- Ring on which a 6 inch film frame lies while its tape is stretched. Frame: bore 194, outside 228, flats 212, 1.2 thick, with 0.1 of tape underneath.
- Datum: ring axis and top of the seat base; operator at −y. The frame's plane is at z 10.
- Seat base: a recess of 202, and M5 threads on radius 113 at 45° to the axes.
- Lid: flat face outside a 204 window, 1.5 above the frame's plane when latched. It presses with about 1,460 N (estimate, to be tested).
- A silicone O-ring of 3.5 cord lies under the frame, beneath the lid's face, and is to be squeezed by 0.9.
- Two sprung locating pins, sleeves 6 × 10, at (−60.4, 92.5) and (63.5, 92.5).
- Two magnets, 4 × 2, at (±27, −106) hold the frame's front flat.
- Open wafers; wiped daily with isopropanol.
- 60 a year.

The O-ring does the gripping, so its groove is the size that counts. The latched lid leaves 1.5 for a stack of 1.3, which puts the tape 0.2 above the seat. A squeeze of 0.9 then needs a depth of 3.5 − 0.9 − 0.2 = 2.4. The groove runs from 204 to 213. It starts at the lid's window, so the lid backs the cord, and its 4.5 width leaves the rubber room to spread.

The ring is turned from 6061 and anodised, which stands daily wiping. Its 194 bore matches the frame's. A spigot of 201.84 × 3 centres it in the 202 recess.

Four M5 heads are sunk 5.3, clear of the frame. Their pockets begin 1.5 outside the groove, and the 246 rim leaves 5 beyond them. The pins' holes go right through, so the 10 mm sleeves stand on the seat base and end flush. The magnets have pockets 2.1 deep.

CAD program (CadQuery, mm):

```python
"""Frame seat."""

import math
import cadquery as cq


def polar(r, angle):
    return r * math.cos(math.radians(angle)), r * math.sin(math.radians(angle))


def circle_of(r, count, start=0):
    return [polar(r, start + k * 360 / count) for k in range(count)]


CLEAR = {3: 3.4, 4: 4.5, 5: 5.5, 6: 6.6, 8: 9}
COUNTERBORE = {3: 6.5, 4: 8, 5: 10, 6: 11, 8: 14.5}
SIDES = (-1, 1)
SPIGOT_H = 3
SPIGOT_PLAY = 0.16
TROUGH_D = 202
SEAT_D = 246
SEAT_H = 10
SEAT_BORE = 194
SEAT_EDGE = 1
SEAT_SCREW_R = 113
SEAT_SCREWS = circle_of(SEAT_SCREW_R, 4, 45)
GUIDE_PINS = [(x, 92.5) for x in (-60.4, 63.5)]
GUIDE_SLEEVE_D = 6
GUIDE_SLEEVE_HOLE = GUIDE_SLEEVE_D + 0.02
FRAME_FLATS = 212
WINDOW_D = 204
CLAMP_GROOVE = (WINDOW_D, 213)
CLAMP_GROOVE_DEEP = 2.4
MAGNET_D, MAGNET_H, GLUE_GAP = 4, 2, 0.1
MAGNETS = [(s * 27, -FRAME_FLATS / 2) for s in SIDES]  # under the frame's front flat, to keep it down while the lid shuts
MAGNET_POCKET = (MAGNET_D + GLUE_GAP, MAGNET_H + GLUE_GAP)


def sink(size):
    """Depth of the counterbore for a socket cap screw."""
    return size + 0.3


rim, bore, spigot, floor = SEAT_D / 2, SEAT_BORE / 2, (TROUGH_D - SPIGOT_PLAY) / 2, SEAT_H - CLAMP_GROOVE_DEEP
inner, outer = (d / 2 for d in CLAMP_GROOVE)

# the section of the turned ring, with its clamp groove and chamfered edges
section = [
    (bore, -SPIGOT_H),
    (spigot - SEAT_EDGE, -SPIGOT_H),
    (spigot, -SPIGOT_H + SEAT_EDGE),
    (spigot, 0),
    (rim, 0),
    (rim, SEAT_H - SEAT_EDGE),
    (rim - SEAT_EDGE, SEAT_H),
    (outer, SEAT_H),
    (outer, floor),
    (inner, floor),
    (inner, SEAT_H),
    (bore + SEAT_EDGE, SEAT_H),
    (bore, SEAT_H - SEAT_EDGE),
]

seat = (
    cq.Workplane("XZ")
    .polyline(section)
    .close()
    .revolve(360, (0, 0, 0), (0, 1, 0))
    .copyWorkplane(cq.Workplane("XY", origin=(0, 0, SEAT_H)))
    .pushPoints(SEAT_SCREWS)
    .cboreHole(CLEAR[5], COUNTERBORE[5], sink(5))
    .pushPoints(GUIDE_PINS)
    .hole(GUIDE_SLEEVE_HOLE)
    .pushPoints(MAGNETS)
    .hole(*MAGNET_POCKET)
)

result = seat
```
